- Keeps two blower rotors a quarter turn apart so that their lobes never touch.
- An equal gear runs at 125 mm centres. The lobes have 0.26 mm between them, and their flanks move 0.7 mm for each 1 mm at the gear's pitch line.
- Datum: bearing outer face, Z outward. A bearing nut, 52 mm across, reaches Z = 9; screw heads on an 86 mm circle reach Z = 7.
- Shaft taper 1:10, 32.5 mm at Z = 11, with an 8 mm wide key, in line with a lobe, standing to a radius of 19 mm. An M30x1.5 nut at 130 N m seats through a washer whose 8 mm nose stands at a radius of 26 mm.
- The fitter must be able to set the phase by feeler, then lock it.
- Peak torque 69 N m, 2,500 rpm, splashed oil, 15,000 hours.
- 1,200 a year; tooth grinding is sent out.

With 50 teeth of module 2.5, a quarter turn is 12.5 pitches, so two equal gears mesh tooth in gap and one design serves both shafts.

Tooth force is 69 / 0.0625 = 1,100 N. Over an 18 mm face the flanks bear about 470 MPa before load factors, which can double it. That calls for carburized 16MnCr5. Blanks are turned from bar and hobbed; the taper and hub face are ground last, while the teeth stay unground to save cost.

Backlash of 0.13 mm lets the lobes move 0.09 mm, well inside their gap. The keyway is 1 mm wider than the key: about 1.5° each way for setting, far less than the 7.2° tooth pitch, so the key still finds the right tooth. The taper then carries the torque.

The hub is set 2.5 mm forward and clears the bearing nut by 2 mm. Two 10 mm threaded holes draw the gear off; one also takes the washer's nose.

CAD program (CadQuery, mm):

```python
"""Timing gear. The key finds the right tooth, feelers between the lobes set the timing, and the taper then holds four times the peak torque.

Z = 0 here is the inner face of the toothed rim, which stands at Z = 8.5 in the brief."""

from math import acos, cos, degrees, pi, radians, sin, tan
import cadquery as cq

MODULE, TEETH = 2.5, 50  # a quarter turn is 12.5 teeth, so equal gears with a tooth along the lobes mesh
CENTRES = MODULE * TEETH
PITCH_R = CENTRES / 2
PRESSURE_ANGLE, BACKLASH, ROOT_ROUND, GEAR_WIDTH = 20, 0.13, 0.5, 18
TIMING_PLAY = 1  # a gear's keyway is this much wider than its key, so it can be set 1.5 degrees each way
HUB_D = 68
HUB_PROUD = 2.5
HUB_ROUND = 1.2
DRAW_D, DRAW_R = 10, 26  # two threads for drawing a gear off; one takes the tab washer's nose
EDGE = 0.5
TAPER = 1 / 10
GEAR_BORE = 32.5
GEAR_KEY = (8, 7, 14, 12, 141)
KEY_PLAY = 0.3


def polar(r, angle):
    return r * cos(radians(angle)), r * sin(radians(angle))


def keyway(key, length, play=0):
    width, height, _, floor, _ = key
    return (
        cq.Workplane("XY")
        .box(floor + height + KEY_PLAY, width + play, length, centered=(False, True, False))
        .edges("|Z")
        .fillet(EDGE)
    )


def tooth_flank(r):
    """The angle at radius r of the upper flank of the tooth that lies on X."""
    normal = radians(PRESSURE_ANGLE)
    here = acos(PITCH_R * cos(normal) / r)
    return degrees((pi * MODULE - BACKLASH) / 2 / CENTRES + tan(normal) - normal - tan(here) + here)


root_r, tip_r = PITCH_R - 1.25 * MODULE, PITCH_R + MODULE
root, pitch, tip = [tooth_flank(r) for r in (root_r, PITCH_R, tip_r)]
step = 360 / TEETH

outline = cq.Workplane("XY").moveTo(*polar(root_r, -root))
for i in range(TEETH):
    tooth = i * step
    outline = (
        outline.threePointArc(polar(PITCH_R, tooth - pitch), polar(tip_r, tooth - tip))
        .threePointArc(polar(tip_r, tooth), polar(tip_r, tooth + tip))
        .threePointArc(polar(PITCH_R, tooth + pitch), polar(root_r, tooth + root))
        .threePointArc(polar(root_r, tooth + step / 2), polar(root_r, tooth + step - root))
    )
profile = (
    cq.Sketch()
    .face(outline.close().val())
    .vertices()
    .filter(lambda v: v.Center().Length < PITCH_R)
    .fillet(ROOT_ROUND)
    .reset()
)

gear = cq.Workplane("XY").placeSketch(profile).extrude(GEAR_WIDTH)
gear = (
    gear.union(cq.Workplane("XY", origin=(0, 0, GEAR_WIDTH)).circle(HUB_D / 2).extrude(HUB_PROUD))
    .edges(cq.selectors.NearestToPointSelector((0, 0, GEAR_WIDTH)))
    .fillet(HUB_ROUND)
)
gear = (
    gear.cut(cq.Workplane("XY").circle(HUB_D / 2).extrude(HUB_PROUD))
    .edges(cq.selectors.NearestToPointSelector((0, 0, HUB_PROUD)))
    .fillet(HUB_ROUND)
)
bore = cq.Solid.makeCone(
    GEAR_BORE / 2, (GEAR_BORE - TAPER * GEAR_WIDTH) / 2, GEAR_WIDTH, pnt=cq.Vector(0, 0, HUB_PROUD)
)
gear = gear.cut(cq.Workplane(obj=bore)).cut(keyway(GEAR_KEY, HUB_PROUD + GEAR_WIDTH, TIMING_PLAY))
gear = (
    gear.faces(">Z")
    .workplane(origin=(0, 0, 0))
    .pushPoints([(0, DRAW_R), (0, -DRAW_R)])
    .hole(DRAW_D)
)

result = gear
```
